Two of a cargo drone's four rotors turn anticlockwise seen from above, and this is their propeller. Each must lift 40 N in steady hover and 79 N for seconds. The motor gives 1.4 N m continuously, 2.5 N m at its peak and up to 6,700 rpm. The craft's size leaves room for a disc of 590 mm, and the arm lies 31 mm below the propeller's seat. That seat is 22 mm across, with a 9.96 mm pilot in its middle and two 3 mm drive pins at 8 mm radius that stand 4 mm high. A nut with a 24 mm flange clamps the hub at 11 mm above the seat. Users replace propellers themselves. Plan for 800 a year, without carbon fibre, which our shop doesn't work.

Torque sets the diameter. At 457 mm, with four blades of 152 mm pitch, I estimate 1.05 N m in hover and 2.1 N m at 79 N. Torque grows with diameter, so 559 mm would need 2.6 N m, more than the motor has.

Twisted blades and 800 a year suit injection moulding, in PA6-GF30 for stiffness. The blades are widest, about 33 mm, at 70 mm radius, and thin from 5.1 mm near the hub to 1 mm at the tip. A 0.7 mm land along the trailing edge gives the plastic room to fill.

A blade of about 17 g, centred 100 mm out, pulls 0.017 × 0.10 × 702² = 840 N at full speed, or about 13 MPa at its root. Bending there has still to be tested.

The hub is 40 mm across and 11 mm high. It is hollowed from below to walls near 2.8 mm, with ribs and a central boss, to avoid sink marks. Four pin sockets, 5 mm deep, keep it balanced and let it go on in any quarter turn.

Without a mark, nothing would tell it from the clockwise rotors' mirrored propeller, which fits the same seat; swapped, it pushes down and tips the craft over at take-off. So the hub's top bears "CCW" in raised letters, 4 mm high and 0.3 mm proud, outside the nut's flange. They stand there twice, on opposite sides, which keeps the balance. The user must also see which rotor takes which propeller: I ask the arm's designer for each rotor's letters, "CCW" or "CW", laser-marked 6 mm high on top of the arm beside the motor, and the clockwise propeller's designer for "CW" on its hub.

CAD program (build123d, mm):

```python
"""Propeller CCW. The origin lies in the middle of the hub, 5.5 mm above the seat; z points up."""

import math
from build123d import *

ON_FLOOR = (Align.CENTER, Align.CENTER, Align.MIN)
BEARING_BORE = 10
PIN_R = 8
PROP_D, BLADES, ROOT_ANGLE, TIP_RISE = 457, 4, 24, 1.5
PROP_PITCH, CAMBER, TRAILING_LAND = 152, 0.06, 0.7  # 40 N and 1.05 N m at 4,800 rpm, 79 N and 2.1 N m at 6,700
BLADE_ROWS = [(15, 8, 7, 5.4), (25, 9.5, 8.8, 5.1), (35, 11.3, 12.2, 4.7), (45, 12.8, 16, 4.3), (57, 14, 18.4, 4), (70, 14.8, 18.4, 3.8), (85, 15.3, 17.4, 3.5), (100, 15.5, 16.3, 3.2),
              (120, 15.6, 14.8, 2.9), (140, 15.2, 13.2, 2.6), (160, 14.6, 11.8, 2.3), (178, 13.8, 10.6, 2), (194, 12.9, 9.6, 1.8), (208, 11.6, 8.8, 1.6), (218, 9, 8.2, 1.4),
              (224, 5.2, 8, 1.2), (PROP_D / 2, -1, 7.8, 1)]  # radius, leading edge ahead, trailing edge behind, thickness
HUB_D, HUB_H, HUB_EDGE, HUB_DRAFT = 40, 11, 1.5, 1.5
HUB_WALL, HUB_BOSS_D, HUB_RIB, CORE_DRAFT = 2.8, 16, 3.6, 1
SOCKET_D, SOCKET_DEPTH, SOCKET_BOSS_D = 3.3, 5, 6.6  # for the drive pins
MARK, MARK_FONT, MARK_HIGH, MARK_R = "CCW", 5.6, 0.3, 14.7  # capitals 4 mm high, between the nut's flange and the rounded rim


def half_section(points):
    """The face that is revolved about z, through points (radius, height)."""
    with BuildSketch(Plane.XZ, mode=Mode.PRIVATE) as section:
        Polygon(*points, align=None)
    return section.sketch


def taper(height, draft=CORE_DRAFT):
    return height * math.tan(math.radians(draft))


def chord_height(r, y):
    """The chord line at radius r, y ahead of the blade's axis: constant pitch, eased at the root, and coned up a little."""
    rise = PROP_PITCH / (2 * math.pi)
    slope = rise / (r**6 + (rise / math.tan(math.radians(ROOT_ANGLE)))**6) ** (1 / 6)
    return y * slope + TIP_RISE * (2 * r / PROP_D) ** 2


def camber_point(r, ahead, behind, s):
    """The blade's mean line at a share s of its chord, from the leading edge."""
    y = ahead - (ahead + behind) * s
    return Vector(r, y, chord_height(r, y) + 4 * CAMBER * (ahead + behind) * s * (1 - s))


def blade_section(r, ahead, behind, thick):
    """A four-digit NACA section with a land at its trailing edge."""
    points = []
    for k in range(-6, 7):
        u, s = k / 6, (k / 6) ** 2
        half = (thick - 0.55 * TRAILING_LAND) * (1.4845 * abs(u) - 0.63 * s - 1.758 * s**2 + 1.4215 * s**3 - 0.518 * s**4) + TRAILING_LAND / 2 * abs(u)
        points.append(camber_point(r, ahead, behind, s) + (0, 0, math.copysign(half, u)))
    return Face(Wire([Edge.make_spline(points, parameters=list(range(len(points)))), Edge.make_line(points[-1], points[0])]))


bore = True

top, rim = HUB_H / 2, HUB_D / 2
waist, deep = rim - taper(top, HUB_DRAFT), HUB_H - HUB_WALL
with BuildPart(mode=Mode.PRIVATE) as blade:
    loft([blade_section(*row) for row in BLADE_ROWS])
with BuildPart(mode=Mode.PRIVATE) as pockets:
    revolve(half_section([(HUB_BOSS_D / 2, -top), (rim - HUB_WALL, -top), (rim - HUB_WALL - taper(deep), deep - top), (HUB_BOSS_D / 2 + taper(deep), deep - top)]), Axis.Z)
    for plane in (Plane.XZ, Plane.YZ):
        with BuildSketch(plane):
            Trapezoid(HUB_RIB + 2 * taper(HUB_H), HUB_H, 90 - CORE_DRAFT, rotation=180)
        extrude(amount=HUB_D, both=True, mode=Mode.SUBTRACT)
    with PolarLocations(PIN_R, BLADES):
        Cone(SOCKET_BOSS_D / 2, SOCKET_BOSS_D / 2 + taper(HUB_H), HUB_H, mode=Mode.SUBTRACT)
with BuildPart() as propeller:
    revolve(half_section([(0, -top), (waist, -top), (rim, 0), (waist, top), (0, top)]), Axis.Z)
    fillet(propeller.edges().sort_by(Axis.Z)[-1], HUB_EDGE)
    with PolarLocations(0, BLADES):
        add(blade.part)
    add(pockets.part, mode=Mode.SUBTRACT)
    with Locations((0, 0, -top)), PolarLocations(PIN_R, BLADES):
        Cone(SOCKET_D / 2 + taper(SOCKET_DEPTH, 0.6), SOCKET_D / 2, SOCKET_DEPTH, align=ON_FLOOR, mode=Mode.SUBTRACT)
    with BuildSketch(Plane.XY.offset(top)):
        with PolarLocations(MARK_R, 2, 45):  # between the blades
            Text(MARK, MARK_FONT, font_style=FontStyle.BOLD, align=(Align.CENTER, Align.CENTER), rotation=-90)
    extrude(amount=MARK_HIGH)
    if bore:
        Cylinder(BEARING_BORE / 2, HUB_H, mode=Mode.SUBTRACT)

result = propeller.part
```
